Two of an indoor quadcopter's four rotors turn anticlockwise seen from above and need this propeller, 10,000 a year. It hangs under a motor: measured downward from its seat, which is 9.6 mm across, a 1.5 mm shaft projects 3.6 mm, two M2 × 6 screws 5 mm apart hold it with 2 mm of thread in the motor, and a surrounding duct with a throat of 26.5 mm radius reaches from 0.2 to 4.4 mm. It has to lift 0.42 N in hover and about 1.9 N at 50,000 rpm for no more than 13.9 mN m, and survive touching a curtain or a finger-thick branch of a house plant.

Knocks call for a tough plastic, so I mould it in polycarbonate. The radius is 25.5 mm, 1 mm inside the throat. Five blades put enough area into so small a disc; their chord is widest, 8.2 mm, at 16 mm radius, and their angle falls from 31° near the hub to 13° at the tip.

The blades are 1.15 mm thick and taper to 0.25 mm at the trailing edge, so that the melt fills them; a thinner blade would have less drag. At 50,000 rpm their own pull gives about 16 MPa at the root and thrust adds about 5 MPa, well under the material's yield of some 60 MPa.

The hub is 4 mm high, which leaves the screws their 2 mm of thread. At 9.2 mm across it keeps 1 mm of wall outside the 2.2 mm screw holes. I estimate 13 mN m at full thrust, to be tested.

The model, in CadQuery:

```python
"""Propeller CCW."""

import math
import cadquery as cq

CLEAR_D = 2.2
SHAFT_D = 1.5
PROP_R, BLADES, HUB_D, HUB_H, HUB_EDGE, PROP_SCREWS = 25.5, 5, 9.2, 4, 0.6, 5
BLADE_ROWS = [(3.6, 4.2, 28, 0), (7, 6, 31, 0.2), (11, 7.6, 25, 0.5), (16, 8.2, 19.5, 0.5), (21, 7.6, 15.5, 0), (24, 6.4, 13.5, -0.6), (25.8, 4.4, 13, -1.2)]
BLADE_T, BLADE_NOSE, BLADE_TAIL = 1.15, 1.7, 1.2
BLADE_TRAIL, BLADE_CAMBER = 0.25, 0.04
NOSE_FORM, TAIL_FORM = [(0.1, 0.45), (0.4, 0.82), (1, 1)], [(1, 0.92), (0.5, 0.68)]  # share of the length from the edge, share of the thickness


def blade_edges(row, hand):
    """Trailing edge, middle and leading edge of a blade's camber line."""
    r, chord, angle, sweep_by = row
    a = math.radians(angle)
    along, middle = cq.Vector(0, hand * math.cos(a), math.sin(a)), cq.Vector(r, hand * sweep_by, HUB_H / 2)
    return middle - along * (chord / 2), middle + cq.Vector(0, 0, BLADE_CAMBER * chord), middle + along * (chord / 2)


def blade_section(row, hand):
    """An aerofoil about the camber line: an elliptical nose, and a tail that tapers to a thin trailing edge."""
    back, middle, front = blade_edges(row, hand)
    camber = lambda s: front + (back - front) * s + (middle - (front + back) * 0.5) * (4 * s * (1 - s))
    nose_end, tail_share = min(BLADE_NOSE / row[1], 0.3), BLADE_TAIL / row[1]
    shares = [*[(s * nose_end, t) for s, t in NOSE_FORM], *[(nose_end + (1 - tail_share - nose_end) * k / 3, 1) for k in (1, 2)], *[(1 - s * tail_share, t) for s, t in TAIL_FORM]]
    stations = [(s, t * BLADE_T) for s, t in shares] + [(1, BLADE_TRAIL)]
    face = lambda side: [(side * math.sqrt(s), camber(s) + cq.Vector(0, 0, side * t / 2 / math.cos(math.radians(row[2])))) for s, t in stations]
    parameters, points = zip(*face(-1)[::-1], (0, front), *face(1))
    return cq.Wire.assembleEdges([cq.Edge.makeSpline(list(points), parameters=list(parameters)), cq.Edge.makeLine(points[-1], points[0])])


def blade(hand):
    tip = cq.Workplane("XY", origin=(0, 0, -2)).circle(PROP_R).extrude(9).rotate((0, 0, 0), (0, 0, 1), 180)
    return cq.Workplane(obj=cq.Solid.makeLoft([blade_section(row, hand) for row in BLADE_ROWS])).intersect(tip)


def propeller(hand):
    """z = 0 is the hub's lower face; hand 1 turns anticlockwise from above and blows downward."""
    r = HUB_D / 2
    prop = (
        cq.Workplane("XZ")
        .polyline([(0, 0), (-r + HUB_EDGE / 2, 0), (-r, HUB_EDGE), (-r, HUB_H - HUB_EDGE), (-r + HUB_EDGE / 2, HUB_H), (0, HUB_H)])
        .close()
        .revolve(360, (0, 0, 0), (0, 1, 0))
    )
    one = blade(hand)
    for k in range(BLADES):
        prop = prop.union(one.rotate((0, 0, 0), (0, 0, 1), k * 360 / BLADES))
    return (
        prop.faces(">Z").workplane(origin=(0, 0, 0))
        .hole(SHAFT_D)
        .rarray(PROP_SCREWS, 1, 2, 1)
        .hole(CLEAR_D)
    )


result = propeller(1)
```
